Levelling feet with M16 stems carry the cabin and the loading table of a workshop machine, and each foot needs a thread at the bottom of the steel frame. The smallest seat is the open end of an upright tube, 25.4 x 50.8 mm with 3.2 mm walls. The other seats are flat tube undersides at least 50 mm wide, with an 18 mm hole for the stem. The part must stay on the frame for good, and a lock nut is tightened against it from below. If the floor is uneven, two of four feet may carry everything, up to 2 kN each. At eight per machine, 80 are needed a year.

One block has to suit all the seats, so the smallest decides its outline. I saw it from 31.75 x 19.05 mm flat bar to a length of 50.8 mm. The length matches the tube's long side. The width stands 3.2 mm proud on each of the other two, which leaves a ledge for a fillet weld. S235 welds easily to the frame tubes.

A single M16 thread runs through the middle, drilled and tapped in a jig. The 2 kN load is small for it. The 19 mm height, 1.2 times the thread diameter, guides the stem against tipping when the machine is pushed sideways. The flat underside gives the lock nut its seat.

A bought weld nut would also hold the load, but would not close the end of the upright tube.

The part in FreeCAD (millimetres):

```python
"""Foot nut."""

import FreeCAD as App
import Part
from FreeCAD import Vector

INCH = 25.4
POST = 2 * INCH
FOOT_NUT_T = 0.75 * INCH
WIDTH = 1.25 * INCH

nut = Part.makeBox(POST, WIDTH, FOOT_NUT_T, Vector(-POST / 2, -WIDTH / 2, 0))
hole = Part.makeCylinder(16 / 2, FOOT_NUT_T + 2, Vector(0, 0, -1))

result = nut.cut(hole)
Part.show(result)
```
